- Job: close the underside of a drone's body against rain and dust. It carries no flight loads.
- Datum: body centre in the arm plane, x to the nose, z up.
- Upper shell: its rim at z = 0 reaches 274 mm at the nose, 196 at 60° and 199 at 120° between the arms, and curves in to 182 at the tail. The two are bonded there.
- Six 35 mm arm tubes at 30°, 90° and so on, rising 4° outward. They leave the body at radius 280, through bonded collars about 51 mm across.
- Battery bay: flat roof at z = -54, hung on four 8 mm posts at (±92, ±53). Screw heads 5.5 mm wide stand on it at (±19, -116) and (±19, 84).
- Cable grommets, 31.5 mm across, at x = -134, 0 and 134.
- Hub plate underside at z = -33.5. Its 24 M3 screws, in 36 x 35 patterns at radius 142.5 on each arm, are driven from below.
- Upright parachute tube, 106 mm, centred at x = -238.
- 50 a year.

This is a light cover with a large curved surface, needed 50 times a year. Vacuum-formed ASA suits that: one simple raised tool, and a plastic that stands sunlight. The finished wall is 1.2 mm.

The shell ends at the arm plane, so each lobe is half a tunnel and the part lifts straight off its tool. The lobes widen toward the body and blend into it, which spares the sheet sharp inside corners. Its floor is flat at z = -54, where it meets the bay roof.

A hollow of 56 mm radius at the tail passes the 53 mm radius tube with 3 mm to spare, and opens slightly with depth as draft.

The router opens the lobes and cuts the holes: 34 mm round the grommets, 11 mm round posts and screw heads, and 24 of 8 mm. An M3 button head and its driver pass through the last, so the hub's lower screws can be reached with the shell in place, once the bay is off. Two of these holes, at (±17.5, -124.5), run into the 11 mm holes beside them.

Left open, the 24 driver holes, about 1200 mm² in all, would let in the rain and dust that the shell is to keep out. So before the bay is hung, 22 of them are each covered from below with a 20 mm patch of outdoor tape, and each of the two joined pairs with one 30 mm patch. Both sizes lap the shell by about 6 mm all round. The patches are peeled off to reach the screws, and fresh ones go on before the bay is hung again.

The model, in CadQuery:

```python
"""Belly shell."""

import cadquery as cq
from math import atan2, copysign, cos, degrees, hypot, radians, sin

ARMS = (30, 90, 150, 210, 270, 330)         # bearings of the arms
LOBE_END = 280
BODY = [(0, 274, 1.65, 2.2), (30, 226, 1.85, 2.6), (60, 196, 2.05, 2.8), (90, 191, 2.15, 2.8),   # bearing, reach, fullness above and below
        (120, 199, 2.25, 2.8), (150, 213, 2.5, 2.8), (180, 216, 2.6, 2.8)]
CROWN, KEEL, SHELL_T, HOOPS = 147, 57, 1.2, 16      # heights from the arm plane; wall; sections of a shell
BELLY = -54
LOBE_START, LOBE_R, LOBE_FLARE, LOBE_BLEND = 160, 26, (0.27, 0.18), 30
HOLLOW_R, HOLLOW_DRAFT, HOLLOW_BLEND = 56, 0.05, 20
LUG_GLUE = 0.15
DRIVER_D = 8                                        # holes in the belly for a driver to the lower root screws, taped over before the bay is hung
BLOCK_R = 142.5
BLOCK_SCREWS = (36, 35)
POSTS = (184, 106)
POST_D = 8
CHIMNEYS, CHIMNEY_D = (-134, 0, 134), 28            # cable ways
DIVIDER_SCREWS = [(x, y) for x in (-19, 19) for y in (-116, 84)]
CAN_X = -238
Z = cq.Vector(0, 0, 1)
SIDES = (1, -1)


def sind(angle):
    return sin(radians(angle))


def cosd(angle):
    return cos(radians(angle))


def polar(r, angle):
    return r * cosd(angle), r * sind(angle)


def corners(size, at=(0, 0)):
    return [(at[0] + i * size[0] / 2, at[1] + j * size[1] / 2) for i in SIDES for j in SIDES]


def body_row(bearing):
    """Reach and fullness of the body toward any bearing: a fair curve through the rows of BODY."""
    k = min(int(abs(bearing) / 30), 5)
    t = abs(bearing) / 30 - k
    rows = [BODY[abs(i) if i < 7 else 12 - i][1:] for i in range(k - 1, k + 3)]
    return [b + t * (c - a + t * (2 * a - 5 * b + 4 * c - d + t * (3 * (b - c) + d - a))) / 2 for a, b, c, d in zip(*rows)]


def blended(a, b, over):
    """The lesser of two distances, with the corner between the two faces filleted over that width."""
    return min(a, b) - max(over - abs(a - b), 0) ** 3 / (6 * over ** 2)


def off_skin(x, y, z):
    """About how far a point lies outside the canopy: the body and six flared lobes, less the canister's hollow."""
    reach, above, below = body_row(degrees(atan2(y, x)))
    high, n = (CROWN, above) if z > 0 else (KEEL, below)
    gap = hypot(x, y, z) * (1 - ((hypot(x, y) / reach) ** n + abs(z / high) ** n) ** (-1 / n))
    for bearing in ARMS:
        along, across = polar(hypot(x, y), degrees(atan2(y, x)) - bearing)
        if along > abs(across) / 2:
            wide, tall = (LOBE_R + (LOBE_END - max(along, LOBE_START)) * flare for flare in LOBE_FLARE)
            gap = blended(gap, tall * (hypot(across / wide, z / tall, max(LOBE_START - along, 0) / wide) - 1), LOBE_BLEND)
    return -blended(-gap, hypot(x - CAN_X, y) - HOLLOW_R - abs(z) * HOLLOW_DRAFT, HOLLOW_BLEND)


def skin_slope(x, y, z):
    return [off_skin(x + a, y + b, z + c) - off_skin(x - a, y - b, z - c) for a, b, c in ((0.5, 0, 0), (0, 0.5, 0), (0, 0, 0.5))]


def on_skin(point, depth=0, keep=(0, 0, 0)):
    """The point projected onto the skin, or to that depth under it, without moving along 'keep'."""
    for last in (False,) * 5 + (True,):
        slope = skin_slope(*point)
        lost = sum(s * k for s, k in zip(slope, keep))
        way = [s - lost * k for s, k in zip(slope, keep)]
        step = (depth * hypot(*slope) if last else off_skin(*point)) / hypot(*way) ** 2
        point = tuple(p - w * step for p, w in zip(point, way))
    return point


def level_point(bearing, z, depth=0):
    """Where the skin crosses height z toward that bearing."""
    near, far = 1, 320
    for _ in range(14):
        middle = (near + far) / 2
        near, far = (middle, far) if off_skin(*polar(middle, bearing), z) < 0 else (near, middle)
    return on_skin((*polar(near, bearing), z), depth, (0, 0, 1))


def skin_line(a, b, depth, steps):
    """Points at even steps over the skin, from a toward b."""
    if steps == 1:
        return [a]
    middle = on_skin([(p + q) / 2 for p, q in zip(a, b)], depth)
    return skin_line(a, middle, depth, steps // 2) + skin_line(middle, b, depth, steps // 2)


def hoop_points(z, depth):
    """Sections of a shell, from its level outline at z out to its rim: six arches over the lobes, six bays between them."""
    half, panels, ribs = degrees(atan2(LOBE_R, LOBE_END)), [], []
    for bearing in ARMS:
        out, aside = cq.Vector(*polar(1, bearing)), cq.Vector(*polar(1, bearing + 90))
        arch = [on_skin((out * LOBE_END - aside * (LOBE_R * cosd(a)) + Z * (copysign(LOBE_R, z) * sind(a))).toTuple(), depth, out.toTuple())
                for a in range(0, 181, 18)]
        ends = [polar(hypot(LOBE_END, LOBE_R), b) for b in (bearing + half, bearing + 60 - half)]
        bay = [ends[0], *(level_point(bearing + b, 0) for b in (7, 9, 12, 16, 22, 30, 38, 44, 48, 51, 53)), ends[1]]
        rim = cq.Edge.makeSpline([cq.Vector(*point) for point in bay])
        panels += [(bearing - 16, 32, arch[:-1]),
                   (bearing + 16, 28, [arch[-1], *(on_skin(rim.positionAt(k / 24).toTuple(), depth, (0, 0, 1)) for k in range(1, 24))])]
    for start, sweep, rim in panels:
        rim = [(x, y, copysign(max(abs(high), LUG_GLUE / 2), z)) for x, y, high in rim]     # the bond line between the shells
        tops = [level_point(start + sweep * k / len(rim), z, depth) for k in range(len(rim))]
        ribs.append([skin_line(a, b, depth, HOOPS) + [b] for a, b in zip(tops, rim)])
    return [[[rib[i] for rib in panel + ribs[(k + 1) % len(ribs)][:1]] for k, panel in enumerate(ribs)] for i in range(HOOPS + 1)]


def hoop(panels):
    return [cq.Edge.makeSpline([cq.Vector(*point) for point in points], parameters=list(range(len(points)))) for points in panels]


def lofted(hoops):
    """The skin through the hoops, without flat ends."""
    loft = cq.Solid.makeLoft([cq.Wire.assembleEdges(edges) for edges in hoops])
    return [face for face in loft.Faces() if face.geomType() != "PLANE"]


def strip(one, other):
    return [cq.Face.makeRuledSurface(a, b) for a, b in zip(one, other)]


def lobed_wall(z):
    """The wall between the skin and a second, smaller loft, shut at height z by a floor."""
    outer, inner = ([hoop(panels) for panels in hoop_points(z + depth, depth)] for depth in (0, SHELL_T))
    floor = [cq.Face.makeFromWires(cq.Wire.assembleEdges(hoops[0])) for hoops in (outer, inner)]
    shell = cq.Shell.makeShell(lofted(outer) + lofted(inner) + strip(outer[-1], inner[-1]) + floor)
    return cq.Solid.makeSolid(shell).fix()


BELLY_HOLES = [*((x, 0, CHIMNEY_D + 6) for x in CHIMNEYS), *((x, y, POST_D + 3) for x, y in corners(POSTS) + DIVIDER_SCREWS)]
ROOT_SCREWS = [(x * cosd(bearing) - y * sind(bearing), x * sind(bearing) + y * cosd(bearing))
               for bearing in ARMS for x, y in corners(BLOCK_SCREWS, (BLOCK_R, 0))]
BELLY_WAYS = [(x, y, DRIVER_D) for x, y in ROOT_SCREWS]

drills = cq.Workplane("XY", origin=(0, 0, BELLY - 5))
for x, y, d in BELLY_HOLES + BELLY_WAYS:
    drills = drills.moveTo(x, y).circle(d / 2).extrude(25)

result = cq.Workplane(obj=lobed_wall(BELLY)).cut(drills)
```
